Wire wound round a motor's steel tooth needs a smooth, insulating saddle on each end face of the stack. Distances run outward from the motor's axis. The tooth is 8 mm wide between 28.3 and 40.2 mm, its neighbours stand at 30 degrees, and a 2 mm hole in the steel lies at 41.4 mm. Paper liners beside the tooth stand 3.5 mm above the end face. The coil, 65 turns of 0.75 mm wire, builds up 5.5 mm high on the saddle and must not slide inward toward the rotor bore, 27 mm from the axis, or outward past 43.5 mm. Winding pulls hard on it, and the coil later runs at 150 C in resin. Yearly need: 120,000.

PPS-GF40 keeps a little under half its stiffness at 150 C, which is enough once the resin holds the coil, and it flows into thin walls, so the piece is injection moulded, parted at its underside.

The saddle is 3.5 mm high, level with the paper liners, so the wire is as far from the iron here as beside them. Its top edges are rounded to 1.5 mm for the wire. A flange at each end holds the coil: 12 mm wide inside, 19.6 mm outside. Both are 9.5 mm high, half a millimetre above the finished coil. The inner one stops just outside the bore, and the outer one leaves a gap to its neighbours.

A tapered peg 2.4 mm long is pressed into the steel's hole and places the piece, which must stay on until wire and resin hold it. A plain peg couldn't grip: it is 1.94 mm thick at its root, 0.06 mm less than the hole. So three small ribs run down it. They are 1.9 mm across at the tip, to enter freely, and 2.1 mm at the root, where the hole crushes each by 0.05 mm. The saddle is cored from below to 1.5 mm walls, which avoids sink marks under the wire.

CAD program (CadQuery, mm):

```python
"""Tooth insulator."""

from math import radians, tan
import cadquery as cq

draft = tan(radians(1))
cast_r = 0.5
tooth_w = 8
tip_back = 28.3
slot_floor = 40.2
peg_at, peg_hole, peg_l = 41.4, 2, 2.4
liner_proud = 3.5  # creepage from the wire to the iron; IEC 60664-1 asks 3.2
saddle_h, saddle_wall, flange_h, inner_wall, outer_wall, inner_w, outer_w, insulator_foot = liner_proud, 1.5, 9.5, 1.2, 1.3, 12, 19.6, 42.9


def box_outline(x0, x1, y0, y1, r, z):
    sketch = cq.Sketch().rect(x1 - x0, y1 - y0).vertices().fillet(r).reset()
    return sketch.moved(cq.Location(cq.Vector((x0 + x1) / 2, (y0 + y1) / 2, z)))


def core(floor, mouth):
    """What a die's core takes out of a casting: drafted between two outlines, and rounded at its floor."""
    pocket = cq.Workplane("XY").placeSketch(mouth, floor).loft(ruled=True)
    return pocket.faces(">Z").edges().fillet(cast_r)


lean = flange_h * draft * 0.6
insulator = (
    cq.Workplane("YZ", origin=(tip_back - 0.5, 0, 0))
    .polyline([(-tooth_w / 2 + 0.05, 0), (tooth_w / 2 - 0.05, 0), (tooth_w / 2 - 0.1, saddle_h), (-tooth_w / 2 + 0.1, saddle_h)])
    .close()
    .extrude(slot_floor - tip_back + 1)
    .edges("|X and >Z")
    .fillet(1.5)
)
for x0, x1, w in ((tip_back - inner_wall - 0.05, tip_back - 0.05, inner_w), (slot_floor + 0.05, slot_floor + outer_wall + 0.05, outer_w)):
    flange = (
        cq.Workplane("XY")
        .placeSketch(*[box_outline(x0 + g, x1 - g, g - w / 2, w / 2 - g, 0.3, z) for z, g in ((0, 0), (flange_h, lean))])
        .loft(ruled=True)
    )
    insulator = insulator.union(flange)
foot = (
    cq.Workplane("XY")
    .placeSketch(*[box_outline(slot_floor + 0.5, insulator_foot - g, g - 2.5, 2.5 - g, 0.5, z) for z, g in ((0, 0), (outer_wall, 0.05))])
    .loft(ruled=True)
)
insulator = insulator.union(foot)

peg = cq.Solid.makeCone(peg_hole / 2 - 0.15, peg_hole / 2 - 0.03, peg_l)
insulator = insulator.union(cq.Workplane(obj=peg).translate((peg_at, 0, -peg_l)))
# three ribs for the hole to crush: 1.9 across at the tip, 2.1 at the root
rib = cq.Solid.makeCone(0.2, 0.3, peg_l)
ribs = (
    cq.Workplane("XY", origin=(peg_at, 0, -peg_l))
    .polarArray(peg_hole / 2 - 0.25, 0, 360, 3)
    .eachpoint(lambda loc: rib.moved(loc), useLocalCoordinates=True)
)
insulator = insulator.union(ribs)

# the saddle is cored from below
w = tooth_w / 2 - saddle_wall
insulator = insulator.cut(
    core(*[box_outline(tip_back + 0.3 + g, slot_floor - 0.3 - g, g - w, w - g, 1, z) for z, g in ((saddle_h - saddle_wall, 0.1), (0, 0))])
)

result = insulator
```
